A carriage climbs a 50 mm square mast with a 250 kg pane in front, and this part is its side wall, used once on each side with 61 mm between; from the mast's axis at pane-centre height, x forward and z up, 17 mm roller axles are at (−50, 188) and (50, −62), a guide roller's M8 screw at (−50, −62) and another guide's M8 bolt at (35.6, 132). The pane's bracket bolts on with M10 at (90, 112), (78, 42) and (100, −28), and slide pads take M5 screws at x −22, −3 and 16, z 121 and −20. Each wall takes up to 2.1 kN at a roller and 3.2 kN at a bracket bolt, and at the bottom of travel it lands at x 0, z −82 on a cross pin reaching 35 mm from the mast's axis; 300 are needed a year, for site use.

The main loads lie in the plane of the wall, so a flat plate suits, and one outline serves both sides. It is laser cut from 6 mm S355. The worst bolt bears at 3,200 / (10 × 6) = 53 MPa, and a roller axle at 2,100 / (17 × 6) = 21 MPa. The thickness serves stiffness more than strength.

The laser leaves the axle holes slightly rough and tapered, so they are reamed to 17 mm; the rollers then run parallel to the mast. The hole for the guide roller's screw is reamed too, to a close 8 mm: an M8 thread measures up to 7.97 mm, and would catch in a rough, tapered hole of that size. The other holes have clearance and stay as cut.

The outline follows the holes. At the back it swells to ears round the upper roller axle and the guide roller's screw, and draws in between them. Each roller axle has at least 10 mm of steel beside it. The front edge at x 118 carries the bracket bolts. The bottom edge is straight at z −82, to land flat on the cross pin. A 66 × 76 mm window between the pad rows saves 0.2 kg.

The model, in build123d:

```python
"""Cheek, drawn lying flat. From the mast's axis at pane-centre height: x forward, y up, z through the thickness."""

from build123d import *

CLEAR = {3: 3.4, 5: 5.5, 6: 6.6, 8: 9, 10: 11}  # clearance holes by thread
MAST = 50
BEARING = (17, 40, 12, 24.4)  # 6203
ROLLER_D = 50
CHEEK_T = 6
CHEEK_LOW = -82
CHEEK_SLOPE = ((-22, 205), (81, 134))
ROLLER_X = (MAST + ROLLER_D) / 2
ROLLERS_AT = ((-ROLLER_X, 188), (ROLLER_X, -62))
GUIDE_AT = (-ROLLER_X, -62)
TOP_GUIDE_AT = (35.6, 132)
PADS_Z = (121, -20)
PAD_X = -3
PAD_PITCH = 19
HUB_BOLTS = ((90, 112), (78, 42), (100, -28))  # the rope that hoists the carriage pulls at the first
HUB_PLATE_X = 122


def shaped(corners):
    """A flat outline through (x, y), or (x, y, radius) for a rounded corner."""
    with BuildSketch() as outline:
        with BuildLine():
            FilletPolyline(*[c[:2] for c in corners], radius=[c[2] if len(c) > 2 else 0 for c in corners], close=True)
        make_face()
    face = outline.sketch.face()
    return Sketch([face if face.normal_at().Z > 0 else -face])


def plate(outline, thickness, holes=()):
    """A flat piece on z = 0. holes: (diameter, [centres])."""
    with BuildPart() as flat:
        with BuildSketch():
            add(outline)
            for d, centres in holes:
                with Locations(*centres):
                    Circle(d / 2, mode=Mode.SUBTRACT)
        extrude(amount=thickness)
    return flat.part


def pad_screws():
    return [(PAD_X + k * PAD_PITCH, z) for z in PADS_Z for k in (-1, 0, 1)]


front = HUB_PLATE_X - 4
outline = [(-69, CHEEK_LOW, 17), (78, CHEEK_LOW, 20), (front, -42, 10), (front, 105, 10), (105, CHEEK_SLOPE[1][1], 10), (*CHEEK_SLOPE[1], 10), (*CHEEK_SLOPE[0], 12), (-69, 209, 19), (-69, 172, 19), (-49, 135, 60), (-49, -10, 60), (-69, -46, 19)]
holes = [(BEARING[0], ROLLERS_AT), (8, [GUIDE_AT]), (CLEAR[8], [TOP_GUIDE_AT]), (CLEAR[5], pad_screws()), (CLEAR[10], HUB_BOLTS)]
with BuildPart() as cheek:
    add(plate(shaped(outline), CHEEK_T, holes))
    with BuildSketch():
        with Locations((0, 50)):
            RectangleRounded(66, 76, 28)
    extrude(amount=CHEEK_T, mode=Mode.SUBTRACT)

result = cheek.part
```
